The obstacle sensor of a small drone sits in a little head on the aircraft's back, and this part is the head's upper half. Datum: centre line, y rearward, z up from the ground. It meets the lower half at z 92.5, where the head is 26 mm wide and runs from y −6.3 to 15.5. On each side the lower half bulges out to x ±15, from y 1.8 to 11; the bulges are hollow and open at the top, and this part has to cover them. The front stays open for a face whose rim reaches 1.6 mm in and needs a 1 mm wall around it; a wall of the face's own, along x −3.2, reaches as far in. A circuit board 0.8 mm thick lies with its top at z 91.2, its front edge at y −3.6 and its sides at x ±10, and two 1.4 mm screws come up through it at x ±3.2, y 2.2, ending at z 95. The infrared emitter sits at x −6.3 and the receiver at x 4.3; as little light as possible may pass between them above the board. Below it, and up to its underside, the lower half has walls 1.25 mm thick, one along x −3.2 and one across at y 0.5. Keep the top under z 105. Loads are knocks and handling; 100,000 a year.

Light-tightness decides the material as much as strength: black ABS, moulded, with 1.0 mm walls. The head's top is at z 101, with 3.5 mm bevels along its sides. The rim is the parting line and the front is left open, so one core forms the whole inside.

Two walls hang from the roof in line with those of the lower half, one beside the emitter and one behind it. Over the board they end 0.05 mm above it, so there they leave the light only that gap and do not bend the board. Both also run on past the board: the first toward the front, where it stops just behind the face's rim, and the second from the board's edge at x −10 to the head's side wall. If they ended at the same height there, they would leave slots 0.85 mm high, about 1 mm wide ahead of the board and about 2 mm wide beside it, the largest leak of all. So outside the board's edges both reach 0.8 mm lower, to z 90.45, which is 0.05 mm above the lower half's walls, and stay 0.2 mm clear of those edges. The second wall's end is sunk 0.2 mm into the side wall at its root. With only 0.03 mm there, its draft would part it from the side wall below z 94.4, by up to 0.06 mm at the rim, which is too thin for the core's steel. Below the rim, at z 92.5, the end steps back to stay 0.1 mm clear of the lower half's side wall. The light keeps these slits, 0.2 mm at the board's edges and about 0.1 mm at that side wall, and a tall one of up to 0.13 mm between the first wall's front end and the face's own wall.

Two bosses, 3.3 mm at the root, do reach the board. The screws from below pull them down on it, so the same pair closes the head and clamps the board. They bite 3.8 mm into 1.15 mm pilots. A low rib runs along each side and covers the lower half's bulge.

The model, in build123d:

```python
"""Turret lid."""

import math
from build123d import *

THIN = 1.0  # wall of the small housings
DEEP_RIB = 1.25
DRAFT = 1.0
RIB_DRAFT = 0.6
SMALL_PILOT = 1.15
SMALL_BOSS = 3.1
LONG_SCREW_L = 12
HEAD_HALF, HEAD_FRONT, HEAD_BACK, HEAD_BOTTOM, HEAD_SPLIT, HEAD_TOP, HEAD_CHAMFER = 13, -6.3, 15.5, 84, 92.5, 101, 3.5  # the head is fixed on its neck and looks forward only
HEAD_EAR = 15
HEAD_RIB_Y = (-2.5, 13.5)
HEAD_RIB_TOP = 94.6
BAFFLE_X, BAFFLE_Y = -3.2, 0.5  # black walls beside and behind the emitter keep its light from the receiver
NECK_SCREWS = [(3.2, 2.2), (-3.2, 2.2)]
TURRET_BOARD, TURRET_BOARD_Z = (10, -3.6, 13.8), 90.4  # half width, front, back
SMALL_BOARD = 0.8


def slope(degrees):
    return math.tan(math.radians(degrees))


def both_sides(half):
    """Corners of a symmetric outline, from those on its +x side."""
    return [*half, *((-c[0], *c[1:]) for c in reversed(half) if c[0])]


def rectangle(x0, x1, y0, y1, radius=0):
    return [(x0, y0, radius), (x1, y0, radius), (x1, y1, radius), (x0, y1, radius)]


def outline(corners, z=0.0, inset=0.0):
    """A closed wire at height z through corners (x, y, radius), moved inward by inset."""
    if sum(a[0] * b[1] - a[1] * b[0] for a, b in zip(corners, corners[1:] + corners[:1])) < 0:
        corners = corners[::-1]
    points, bends = [Vector(c[0], c[1], z) for c in corners], []
    for k, corner in enumerate(corners):
        come, go = (points[k] - points[k - 1]).normalized(), (points[(k + 1) % len(points)] - points[k]).normalized()
        turn = math.atan2(come.cross(go).Z, come.dot(go))
        tip = points[k] + Vector(0, 0, 1).cross(come + go) * (inset / (1 + come.dot(go)))
        radius = max(corner[2] - math.copysign(1, turn) * inset, 0.15) if corner[2:] and corner[2] else 0
        run = radius * math.tan(abs(turn) / 2)
        bends.append((tip - come * run, tip + (go - come).normalized() * (radius / math.cos(turn / 2) - radius), tip + go * run))
    edges = []
    for bend, following in zip(bends, bends[1:] + bends[:1]):
        if (bend[0] - bend[2]).length > 1e-6:
            edges.append(Edge.make_three_point_arc(*bend))
        edges.append(Edge.make_line(bend[2], following[0]))
    return Wire(edges)


def drafted(corners, z0, z1, draft=DRAFT, inset=0.0):
    """A prism that has this outline at z0 and narrows by its draft toward z1."""
    return Solid.make_loft([outline(corners, z0, inset), outline(corners, z1, inset + abs(z1 - z0) * slope(draft))], ruled=True)


def post(d, z0, z1, draft=RIB_DRAFT):
    """A round boss or core pin of diameter d at z0 that narrows by its draft toward z1."""
    along, high = Plane((0, 0, z0), x_dir=(1, 0, 0), z_dir=(0, 0, z1 - z0)), abs(z1 - z0)
    return Solid.make_cone(d / 2, d / 2 - high * slope(draft), high, along) if draft else Solid.make_cylinder(d / 2, high, along)


def left_and_right(solid):
    return [solid, solid.mirror(Plane.YZ)]


def head_section():
    side, flat = HEAD_HALF - 0.1, HEAD_HALF - HEAD_CHAMFER
    return both_sides([(flat, HEAD_BOTTOM, 2.5), (side, HEAD_BOTTOM + HEAD_CHAMFER, 3), (HEAD_HALF, HEAD_SPLIT), (side, HEAD_TOP - HEAD_CHAMFER, 3), (flat, HEAD_TOP, 1.5)])


def head_tube(wall):
    return Plane.XZ * drafted(head_section(), -HEAD_BACK - 1, -HEAD_FRONT + 3, 0, wall)


def head_half(z, wall=0.0):
    """The turret's head from its split toward the height z, less this wall; the room is open at the front."""
    return head_tube(wall) & drafted(rectangle(-20, 20, HEAD_FRONT - 2 * bool(wall), HEAD_BACK - wall), HEAD_SPLIT, z, RIB_DRAFT)


def baffle(z0, z1):
    """The emitter's two walls, from their root at z0 to their edge at z1."""
    side, front, half = -HEAD_HALF + THIN - 0.2, HEAD_FRONT + FACE_LIP + 0.02, DEEP_RIB / 2  # the draft must not draw the end out of the side wall
    plan = [(side, BAFFLE_Y - half), (BAFFLE_X - half, BAFFLE_Y - half), (BAFFLE_X - half, front), (BAFFLE_X + half, front), (BAFFLE_X + half, BAFFLE_Y + half), (side, BAFFLE_Y + half)]
    return drafted(plan, z0, z1, RIB_DRAFT) & head_tube(THIN / 2)


FACE_LIP = 1.6

with BuildPart() as lid:
    add(head_half(HEAD_TOP + 1))
    add(left_and_right(drafted(rectangle(HEAD_HALF - 1.5, HEAD_EAR, *HEAD_RIB_Y, 1), HEAD_SPLIT, HEAD_RIB_TOP, 8)))
    add(head_half(HEAD_TOP + 1, THIN), mode=Mode.SUBTRACT)
    add(baffle(HEAD_TOP, TURRET_BOARD_Z + 0.05))  # down to the lower half's walls, less room for the board and for the lower half's side wall
    add([drafted(rectangle(-TURRET_BOARD[0], *TURRET_BOARD), TURRET_BOARD_Z + SMALL_BOARD + 0.05, TURRET_BOARD_Z, -RIB_DRAFT, -0.2),
         drafted(rectangle(-HEAD_HALF + THIN / 2, -HEAD_HALF + THIN + 0.12, BAFFLE_Y - 1, BAFFLE_Y + 1), HEAD_SPLIT, TURRET_BOARD_Z, -RIB_DRAFT)], mode=Mode.SUBTRACT)
    with Locations(*NECK_SCREWS):
        add(post(SMALL_BOSS + 0.2, HEAD_TOP - THIN / 2, TURRET_BOARD_Z + SMALL_BOARD))
        add(post(SMALL_PILOT, TURRET_BOARD_Z, HEAD_BOTTOM + LONG_SCREW_L), mode=Mode.SUBTRACT)

result = lid.part
```
